- Needed: 200 a year, two for each benchtop machine.
- It raises a rear leg so that a control box hung on the frame clears the bench.
- The leg's flat underside must end up 49 mm above the bench. It is 42 mm wide and runs from 14 mm ahead of the datum, the frame's rear end, to 53 mm behind it.
- In that underside, on the centre line, are a captive M5 nut 12 mm behind the datum, with its lower face 4.3 mm up, and a round recess 8.4 mm across and 4 mm deep, 38 mm behind.
- The foot goes on before the machine is set down, with a hand driver.
- Load: up to 50 N downward, with small sideways shaking as the gantry reverses.

One screw would let the foot turn under the leg, so an 8 mm peg, 3 mm high, enters the recess 26 mm behind it. Together they fix the position with a single fastener.

The screw goes up through a 9 mm roof. An M5 x 20 reaches 11 mm above the roof and passes right through the nut. A 10.2 mm passage continues down through the base, so a straight driver reaches the head from below.

Fifty newtons is little for 42 mm of width, so the middle is hollow and open at both sides. What remains is a base up to 14 mm thick, a rear wall of about 7 mm and two front posts of 8 x 11 mm. Even the posts alone, 176 mm² together, would see only 0.3 MPa. PETG, printed on its side, needs no tooling. The rear face slopes out from 46 mm at the bench to 53 mm at the leg.

The part in CadQuery (millimetres):

```python
"""Rear foot."""

import cadquery as cq

Z_FOOT = 49
REAR_LEG_HALF, REAR_FOOT_SCREW, REAR_FOOT_KEY = 21, 12, 38
Z_FOOT_ROOF = 40
CLEAR = {2.2: 2.4, 2.5: 2.9, 2.9: 3.2, 3: 3.4, 5: 5.5}
HEAD_ROOM = {2.5: 5.2, 3: 6.4, 5: 10.2}

foot = (
    cq.Workplane("YZ")
    .polyline([(-14, 0), (46, 0), (53, Z_FOOT), (-14, Z_FOOT)])
    .close()
    .extrude(REAR_LEG_HALF, both=True)
)
foot = foot.edges(cq.selectors.NearestToPointSelector((0, 46, 0))).fillet(6)
foot = foot.edges(cq.selectors.NearestToPointSelector((0, -14, 0))).fillet(3)
foot = foot.faces("<X or >X").edges().chamfer(1)

side_window = (
    cq.Workplane("YZ")
    .polyline([(-3, 14), (41, 14), (45, Z_FOOT_ROOF), (-3, Z_FOOT_ROOF)])
    .close()
    .extrude(REAR_LEG_HALF, both=True)
    .edges("|X")
    .fillet(3)
)
front_window = (
    cq.Workplane("XZ", origin=(0, -14, (8 + Z_FOOT_ROOF) / 2))
    .rect(2 * 13, Z_FOOT_ROOF - 8)
    .extrude(-(14 + 24))
    .edges("|Y")
    .fillet(4)
)
foot = foot.cut(side_window).cut(front_window)

# A clearance hole under the head's seat, and a counterbore over it.
seat = cq.Workplane("XY", origin=(0, REAR_FOOT_SCREW, Z_FOOT_ROOF))
foot = foot.cut(seat.circle(CLEAR[5] / 2).extrude(Z_FOOT - Z_FOOT_ROOF))
foot = foot.cut(seat.circle(HEAD_ROOM[5] / 2).extrude(-Z_FOOT_ROOF))

key = cq.Workplane("XY", origin=(0, REAR_FOOT_KEY, Z_FOOT)).circle(8 / 2).extrude(3)
result = foot.union(key)
```
